This is the fixed lower half of a fan's telescopic pole, 50,000 a year, standing bright and visible in a living room. Its lower end takes a welded disc 34.7 mm across and 8 mm thick. A collar with a 38.2 mm bore is welded on 45 mm above that end, and below the collar the pole passes a 38.5 mm hole in the base. A plastic bush with a 34.7 mm body slips 54 mm into the top. It brings an M6 clamping stud 29 mm below the top edge, and a 2.9 mm tapping screw 44 mm below that edge on the same side. Inside, a plug 34.5 mm across and 18 mm tall must slide at least 300 mm between disc and bush. A 10 N push may act 910 mm above the collar. The length limit is 450 mm.

Disc, plug and bush ask for a 35 mm bore, and collar and base for 38 mm outside, which is a stock tube with a 1.5 mm wall. Bending at the collar is 10 x 910 = 9,100 N mm. Over a section modulus of 1,510 mm³ that gives 6 MPa, so nothing heavier is needed.

The length follows from the stack: 8 mm of disc, 18 mm of plug and 54 mm of bush leave 327 mm of travel in a tube of 407 mm. Mild steel welds and plates well. The tube is sawn and drilled, then chromed after disc and collar are welded on, so that the heat can't spoil the finish. There are only two holes, both in one wall: 6.6 mm to clear the stud, and 2.3 mm as the pilot in which the tapping screw cuts its own thread.

The model, in CadQuery:

```python
"""Outer tube."""

import cadquery as cq

OUTER_D = 38
TUBE_WALL = 1.5
OUTER_Z = 22
OUTER_TOP = 429
OUTER_BORE, OUTER_L = OUTER_D - 2 * TUBE_WALL, OUTER_TOP - OUTER_Z
BUSH_SCREW = 44
LOCK_DROP = 29
STUD_HOLE = 6.6
PILOT = 2.3


def side(radius, z):
    """A place on a round wall, its z pointing outward."""
    return cq.Workplane("YZ", origin=(radius, 0, z))


result = (
    cq.Workplane("XY")
    .circle(OUTER_D / 2)
    .circle(OUTER_BORE / 2)
    .extrude(OUTER_L)
    .cut(side(OUTER_D / 2, OUTER_L - LOCK_DROP).circle(STUD_HOLE / 2).extrude(-4))
    .cut(side(OUTER_D / 2, OUTER_L - BUSH_SCREW).circle(PILOT / 2).extrude(-4))
)
```
